A 1.4 mm wire is pushed with up to 50 N inside a drive unit and would buckle if left free. It is already sleeved by a stainless push tube, 2 mm outside with a 0.25 mm wall. Your part guides that push tube.

Measure from the inner end of the slider that carries your part, outward positive. The slider is 125 mm long with a 4.2 mm bore, and a fitting's stud closes the bore from 121.5 mm. With the slider right out and the stem parked, the push tube leaves its coupler at -161 mm and its tip is at -15 mm; it then moves outward by up to 98 mm. A stop plate can stand as close as -48 mm.

The tip must never leave the guide. Dry sliding at 13 mm/s, several hundred strokes a session, indoors. 750 a year.

With the stem parked, the push tube's tip is 15 mm short of the slider, so a guide flush with the slider would lose it. This one starts at -45 mm, 3 mm behind the nearest place of the stop plate, and overlaps the tip by 30 mm. At 166 mm long it ends at 121 mm, 0.5 mm before the fitting.

The open span from coupler to guide is then 116 mm. The push tube's EI is about 104,000 N mm2, so with pinned ends it buckles at 76 N, against 50 N.

The guide is drawn brass tube, 4 mm outside with a 0.8 mm wall, which fits the slider's 4.2 mm bore with room for adhesive. Its 2.4 mm bore leaves the push tube 0.4 mm of play. Stainless steel doesn't rust in a dry, unpainted slide, but the push tube is stainless too, and the two gall when they rub dry for hundreds of strokes a session. Brass doesn't rust either, and slides dry on stainless steel without seizing.

The tube is sawn to length, and its bore is countersunk by 0.4 mm at both ends, so the push tube finds its way in and no sharp edge scrapes it or the wire.

CAD program (FreeCAD, mm):

```python
"""Guide tube, of brass, as the push tube that slides in it is stainless. X points outward from its inner end, which lies at -45 mm in the brief's measure."""

import FreeCAD as App
import Part
from FreeCAD import Vector

GUIDE_D, GUIDE_WALL, GUIDE_L, GUIDE_LEAD_IN = 4, 0.8, 166, 0.4


def tube(d, wall, length):
    outer = Part.makeCylinder(d / 2, length, Vector(0, 0, 0), Vector(1, 0, 0))
    bore = Part.makeCylinder(d / 2 - wall, length, Vector(0, 0, 0), Vector(1, 0, 0))
    return outer.cut(bore)


guide = tube(GUIDE_D, GUIDE_WALL, GUIDE_L)
bore_edges = [
    e for e in guide.Edges
    if isinstance(e.Curve, Part.Circle) and e.Curve.Radius < GUIDE_D / 2 - GUIDE_WALL / 2
]
guide = guide.makeChamfer(GUIDE_LEAD_IN, bore_edges)

result = guide
Part.show(result)
```
